A drone's battery tray hangs below its body on four of these, with 77 mm between the two plate faces. Both plates are 2 mm thick, and an M3 x 8 screw enters each end through them. The battery's straps pass 8 mm from the post's axis. In a hard landing the battery and payload pull on a rear post with about 200 N, and in flight they push it gently sideways. A fitter must be able to hold the post with a spanner while the screw is tightened. The yearly need is 400, for outdoor use.

The spanner asks for flats, so I start from hexagon bar, 7 mm across, in 6061-T6. The 200 N gives only about 6 MPa beside the thread, so strength doesn't set the size. The 7 mm bar leaves 2 mm of metal round the M3 thread and is 3.8 times as stiff in bending as a 5 mm one, and its corners still clear the straps.

A lathe faces the post to 77 mm, chamfers the ends to a round face of 6.4 mm and taps each end. The screws reach 6 mm in; the thread is 8 mm deep in a 9.5 mm hole, so they never bottom before the plates are tight. The middle stays solid. The post is anodised black.

The model, in build123d:

```python
"""Tray post."""

from build123d import *

EDGE_BREAK = 0.3
TRAY_POST_AF = 7
TRAY_POST_L = 77
TRAY_POST_TAP = 8
TRAY_POST_DRILL = 9.5
UP = (Align.CENTER, Align.CENTER, Align.MIN)

with BuildPart() as post:
    Cylinder(TRAY_POST_AF / 2 + 1, TRAY_POST_L, align=UP)
    chamfer(post.edges().filter_by(GeomType.CIRCLE), 1 + EDGE_BREAK)
    with BuildSketch():
        RegularPolygon(TRAY_POST_AF / 2, 6, major_radius=False)
    extrude(amount=TRAY_POST_L, mode=Mode.INTERSECT)
    with Locations((0, 0, 0), (0, 0, TRAY_POST_L - TRAY_POST_TAP)):
        Cylinder(3 / 2, TRAY_POST_TAP, align=UP, mode=Mode.SUBTRACT)  # M3
    with Locations((0, 0, 0), (0, 0, TRAY_POST_L - TRAY_POST_DRILL)):
        Cylinder(2.5 / 2, TRAY_POST_DRILL, align=UP, mode=Mode.SUBTRACT)

result = post.part
```
